Design the plate that joins four track wheels to the underside of a rolling table, for 100 machines a year. From the plate's centre, with y to the rear, the M5 axles stand at x = ±50 and y = ±32 mm; the wheels are 24 mm across. The right-hand pair turns in eccentric spacers with a 7.4 mm collar, whose centre lies 0.5 mm behind the axle. The table is 80 mm wide and takes M5 screws at x = ±10, y = ±32. A key must pass vertically at x = −16.8, y = −17. In travel, each wheel carries up to about 12 N. The stamp presses on the table with up to 295 N, at worst 96 mm ahead of the plate's centre; skids under the table then land on the track after 0.1 mm and take the load. They leave room from y = −81 to y = 45, and fixed posts stand at x = ±75.

This is a flat part with holes, so it is laser-cut from 3 mm 5052 sheet. The axle and collar holes set how the wheels track, so they are drilled and reamed afterwards.

The outline is 127 × 88 mm with 3 mm corners. It just covers the wheels from above, passes the posts at 11.5 mm and stays 1 mm short of the rear skid.

The left axles have close 5.1 mm holes, which fix the line of travel. On the right, 7.5 mm holes at y = −31.5 and 32.5 take the eccentric collars; turning these moves the wheels against the track. The collar holes have a 0.3 mm lead-in below. Four 5.5 mm holes take the table's screws and an 8 mm hole the key. Eight more 5.1 mm holes lie at x = ±40.

The track loads each wheel at its rim, 12 mm from the axle. In travel, 12 N × 12 mm on half the plate's length gives about 2 MPa. Under the stamp, the wheels carry more until the skids land. If the skids did not land at all, each front wheel would take 295 N × (96 + 32) / 64 / 2 = 295 N. Over the same length less the collar hole, 295 N × 12 mm gives about 65 MPa; 5052-H32 yields at about 160 MPa, so the plate holds.

The model, in FreeCAD:

```python
"""Carriage plate."""

import FreeCAD as App
import Part
from FreeCAD import Vector

SIDES = (-1, 1)
CLEAR = {2.5: 2.9, 3: 3.4, 4: 4.5, 5: 5.5}
LEAD = 0.3  # least lead-in chamfer
PLATE_R = 3
CELL = 20
WHEEL_X = 50
WHEEL_BASE = 64
SPACER_BORE = 5.1
COLLAR_D = 7.5
ECCENTRIC = 0.5
CARRIAGE_W, CARRIAGE_D, CARRIAGE_T, CARRIAGE_Y = 127, 88, 3, 244
AXLES = [(s * WHEEL_X, t * WHEEL_BASE / 2) for s in SIDES for t in SIDES]
COLLARS = [(x, y + ECCENTRIC) for x, y in AXLES[2:]]
CARRIAGE_SCREWS = [(s * CELL / 2, t * WHEEL_BASE / 2) for s in SIDES for t in SIDES]
SPARE_HOLES = [(s * 40, y) for s in SIDES for y in (-32, -22, 22, 32)]
BAND_SCREW_X = -16.8
KEY_HOLE_D, KEY_HOLE_Y = 8, 227  # for the key; this y and CARRIAGE_Y are measured from the front of the machine's base


def rims(piece, *places):
    """The round edges of these (diameter, z)."""
    return [e for e in piece.Edges if isinstance(e.Curve, Part.Circle) and any(abs(2 * e.Curve.Radius - d) < 0.01 and abs(e.Curve.Center.z - z) < 0.01 for d, z in places)]


plate = Part.makeBox(CARRIAGE_W, CARRIAGE_D, CARRIAGE_T, Vector(-CARRIAGE_W / 2, -CARRIAGE_D / 2, 0))
plate = plate.makeFillet(PLATE_R, [e for e in plate.Edges if e.BoundBox.ZLength > CARRIAGE_T / 2])

holes = []
for d, places in ((SPACER_BORE, AXLES[:2] + SPARE_HOLES), (COLLAR_D, COLLARS), (CLEAR[5], CARRIAGE_SCREWS), (KEY_HOLE_D, [(BAND_SCREW_X, KEY_HOLE_Y - CARRIAGE_Y)])):
    for x, y in places:
        holes.append(Part.makeCylinder(d / 2, CARRIAGE_T, Vector(x, y, 0)))
plate = plate.cut(holes)
plate = plate.makeChamfer(LEAD, rims(plate, (COLLAR_D, 0)))

result = plate
Part.show(result)
```
